- Backs a notice plate and joins it to the pole of a portable quay-side station.
- Plate: 150 wide x 410 high x 2 mm aluminium, 0.33 kg. Its whole front must stay free of fixings.
- Two clamps on the pole, each with a flat foot facing the plate, 48 mm ahead of the pole's axis.
- Each foot is 6 mm thick, with two 4.5 mm holes 20 mm either side of the pole's centre line. The hole rows are 111 and 164 mm below the plate's top edge.
- Load: the plate's weight, and gusts on its face.
- From the front, only the plate should show.
- Salt air, rain, sun. 200 a year.

The plate can't be drilled, so it is bonded to a carrier and the carrier takes the fixings. I cut it from 2 mm 5052, which bends without cracking and stands salt air, and fold it into a channel.

It is 146 mm wide, so the plate overlaps it by 2 mm on each side and hides it. The two sides turn back 22 mm; without them a flat 2 mm sheet would flap about its clamps in a gust. Their free corners are rounded at 5 mm for hands.

Four 4 mm holes, 40 mm apart across and 53 mm apart in height, take pressed-in M4 studs. Their heads sit flush, so the plate lies flat over them, and the nuts go on behind the clamp feet.

The channel is 220 mm high and starts 11 mm below the plate's top edge. The lowest 179 mm of the plate is unbacked, and is the part to watch in wind. Black powder coat finishes it.

CAD program (build123d, mm):

```python
"""Sign carrier.

X counts from the pole's centre line, Y back from the face that the plate is bonded to, and Z up from the channel's lower edge,
231 mm below the plate's top edge. CARRIER_Z and SIGN_CLAMP_Z are heights over the ground, with the plate's top edge at 1156."""

import functools
from build123d import *

SIGN_T = 2
SIGN_R = 5
CARRIER_W, CARRIER_Z, CARRIER_DEPTH = 146, (925, 1145), 22
SIGN_CLAMP_Z = (992, 1045)
SIGN_STUD_X = 20
DOWN = (Align.CENTER, Align.CENTER, Align.MAX)
piece = functools.cache


def toward(point, way, x=None):
    """The place at a point whose Z axis points that way."""
    return Plane(point, x_dir=x, z_dir=way).location


def beside(points, by, closed=True):
    """A line of straights moved to its left: inward, for an outline that runs counter-clockwise."""
    ways = [(Vector(*b) - Vector(*a)).normalized() for a, b in zip(points, points[1:] + points[:1])]
    lefts = [Vector(-w.Y, w.X) for w in (ways if closed else ways[:-1] + ways[-2:-1])]
    before = [lefts[-1] if closed else lefts[0], *lefts]
    return [tuple(Vector(*p) + (a + b) * (by / (1 + a.dot(b))))[:2] for p, a, b in zip(points, before, lefts)]


def outline(points):
    """A polygon as a face in the XY plane; a third number rounds that corner."""
    flat = [p[:2] for p in points]
    area = sum(a[0] * b[1] - a[1] * b[0] for a, b in zip(flat, flat[1:] + flat[:1]))
    face = Face(Wire.make_polygon(flat if area > 0 else flat[::-1]))
    for x, y, radius in (p for p in points if len(p) > 2):
        face = face.fillet_2d(radius, [face.vertices().sort_by_distance((x, y, 0))[0]])
    return face


def bent(line, thickness):
    """The section of a sheet that lies left of this line, bent to an inside radius of one thickness."""
    other = beside(line, thickness, closed=False)
    lefts = [(Vector(*b) - Vector(*a)).cross(Vector(*c) - Vector(*b)).Z > 0 for a, b, c in zip(line, line[1:], line[2:])]
    near = [(*p, thickness * (2 if left else 1)) for p, left in zip(line[1:-1], lefts)]
    far = [(*p, thickness * (1 if left else 2)) for p, left in zip(other[1:-1], lefts)]
    return outline([line[0], *near, line[-1], other[-1], *far[::-1], other[0]])


def drilled(places, d, depth):
    """Holes from each place, against its Z axis."""
    with Locations(*places):
        Cylinder(d / 2, depth, align=DOWN, mode=Mode.SUBTRACT)


@piece
def make_sign_carrier():
    x, height = CARRIER_W / 2, CARRIER_Z[1] - CARRIER_Z[0]
    with BuildPart() as carrier:
        extrude(bent([(-x, CARRIER_DEPTH), (-x, 0), (x, 0), (x, CARRIER_DEPTH)], SIGN_T), height)
        fillet(carrier.edges().filter_by(Axis.X).group_by(Axis.Y)[-1], SIGN_R)
        drilled([toward((s * SIGN_STUD_X, 0, z - CARRIER_Z[0]), (0, -1, 0)) for s in (-1, 1) for z in SIGN_CLAMP_Z], 4, SIGN_T)
    return carrier.part


result = make_sign_carrier()
```
